A robot charges itself by backing onto a dock, whose sprung fingers touch two bars on its rear panel at 29.4 V and 4 A. Each bar sits on the outside of a 3 mm ABS panel, with its neighbour's centre line 32 mm away, and is held by two M4 screws from inside, 56 mm apart in 8.4 mm holes; one screw also clamps the lead's ring terminal onto a 1.6 mm washer. A finger may land 30 mm to either side of the middle and 3 mm high or low, and switches on the same panel stand out 6 mm. The works needs 400 a year.

Charging current must not depend on a plastic panel staying tight. The bar therefore has two 8 mm bosses on its back, 3.3 mm tall, so that washer, terminal and screw clamp metal on metal. Bosses only as tall as the panel's 3 mm fail on any thicker one: ABS sheet may run 5% over, to 3.15 mm, and the washer then bears on plastic, 0.15 mm short of the boss. At 3.3 mm they still stand 0.15 mm proud of such a sheet; the little play that this leaves in the panel, 0.3 mm at its nominal thickness, is taken up by the dock's sprung fingers.

It is milled from free-cutting brass, which conducts well and threads cleanly, and is nickel plated against tarnish.

The face is 80 x 12 mm with round ends, enough for the finger's errors in both directions. A 1 mm chamfer lets a finger slide on. Between the two bars 20 mm of panel remain.

The bar is 9 mm thick, so the dock meets it before the switches. Bar and boss together give 12.3 mm for an M4 thread 8.5 mm deep, and the drill still stops short of the contact face.

The part in CadQuery (millimetres):

```python
"""Dock contact. Its bosses reach through the panel, so that the lead's screw clamps metal on metal."""

import math
import cadquery as cq


def tan(degrees):
    return math.tan(math.radians(degrees))


def pair(x, *rest):
    return [(x, *rest), (-x, *rest)]


PITCH = {2: 0.4, 3: 0.5, 4: 0.7, 5: 0.8, 6: 1, 8: 1.25}
PANEL_T = 3
CONTACT = (80, 12)
CONTACT_T = 9
CONTACT_SCREW_X = 28
CONTACT_THREAD = 8.5
CONTACT_BOSS_D = 8
CONTACT_BOSS_H = PANEL_T + 0.3  # proud of the panel even where its sheet runs 5% thick


def turned(profile):
    """A solid of revolution about z through (radius, z) points."""
    return cq.Workplane("XZ").polyline(profile).close().revolve(360, (0, 0), (0, 1))


def tap_drill_depth(d, depth):
    return depth + 3 * PITCH[d]


def tapped(d, depth):
    """A blind tapped hole that goes up from z = 0."""
    core, floor = (d - PITCH[d]) / 2, tap_drill_depth(d, depth)
    return turned([(0, 0), (0, floor + core * tan(20)), (core, floor), (core, depth), (d / 2, depth), (d / 2, 0)])


bar = cq.Workplane("XY").slot2D(*CONTACT).extrude(CONTACT_T).faces(">Z").edges().chamfer(1)
bosses = (
    cq.Workplane("XY")
    .pushPoints(pair(CONTACT_SCREW_X, 0))
    .circle(CONTACT_BOSS_D / 2)
    .extrude(-CONTACT_BOSS_H)
)
bar = bar.union(bosses)
for p in pair(CONTACT_SCREW_X, 0, -CONTACT_BOSS_H):
    bar = bar.cut(tapped(4, CONTACT_THREAD).translate(p))

result = bar
```
